- Holds a keypad's film at the right height above its switches, on the control panel of a laboratory instrument.
- Datum: middle of the display window, x to the right, y up the panel, in mm.
- It is bonded between a circuit board and the film, which both span x −82.5 to 94.5 and y −54.5 to 25.5.
- Display openings, centred on the datum: 88.6 x 23.6 in the board, 82 x 17 in the film.
- A clear pane, 0.5 thick, is stuck on top of the film over its window, from x −51 to 51 and y −15 to 19.
- Nine snap domes on the board, 8.4 across and 0.5 high, click at 2.8 N after at most 0.3 of travel. They stand at x −52, −28, 0, 28, 52 on y −22.5, and x −28, 0, 28, 76.5 on y −38.
- Over all but the last, the film has hollow keys raised by 0.6, filled by a nub on the dome. They are 19 wide and 9.5 high; the one at (28, −38) is 14 high.
- No key may need more than 5 N.
- 800 a year, for rooms of 15 to 30 °C.

The domes set the thickness. At 0.5 mm the film just lies on them: a thicker spacer would leave slack before the click, and a thinner one would press on the domes all the time. The 0.5 mm must include the adhesive on both faces, so the part is cut from 0.4 mm PET sheet with 0.05 mm of adhesive film on each. Sheet of 0.5 mm would come to 0.6 mm once bonded, and leave 0.1 mm of slack. A flat outline with two openings is a simple die-cutting job.

A dome takes 2.8 N of the 5 N allowed, which leaves 2.2 N to bend the film. So there is one opening round all nine keys, 162 x 36.5 mm, instead of a hole for each. The spacer then leaves the film free for at least 3.7 mm beyond every raised key, and no narrow webs between the keys hold it down. The pane reaches 1 mm over this opening and stiffens the film there, so above the upper row only 2.7 mm of film bends freely. Whether the film there stays within its 2.2 N is still to be measured, with a force gauge on the upper row of the first keypads. If a key needs more than 5 N, the pane must end at y −14, which frees 3.7 mm again and still covers the window.

The display opening matches the board's, 88.6 x 23.6 mm. The film reaches 3.3 mm further in all round, so the spacer's edge stays hidden. A 2.2 mm web parts the two openings, and the outer border is at least 4 mm wide for the bond.

The part in CadQuery (millimetres):

```python
"""Key spacer."""

import cadquery as cq

PAD = (140, 317, 37.5, 117.5)
SPACER_T = 0.5
KEY_X = 222.5
KEY_ROOM, LCD_OPENING = (151, 313, 41.5, 78), (88.6, 23.6)  # one opening round all keys, so that the film bends easily
WINDOW_AT = (KEY_X, 92)


def outline(x0, x1, y0, y1, r, thickness):
    return (
        cq.Workplane("XY")
        .center((x0 + x1) / 2, (y0 + y1) / 2)
        .rect(x1 - x0, y1 - y0)
        .extrude(thickness)
        .edges("|Z")
        .fillet(r)
    )


PAD_BOX = (PAD[0] - WINDOW_AT[0], PAD[1] - WINDOW_AT[0], PAD[2] - WINDOW_AT[1], PAD[3] - WINDOW_AT[1])


def pad_layer(thickness):
    opening = cq.Workplane("XY").rect(*LCD_OPENING).extrude(thickness).edges("|Z").fillet(2.3)
    return outline(*PAD_BOX, 1, thickness).cut(opening)


key_room = outline(*KEY_ROOM, 4, SPACER_T).translate((-WINDOW_AT[0], -WINDOW_AT[1], 0))
spacer = pad_layer(SPACER_T).cut(key_room)

result = spacer
```
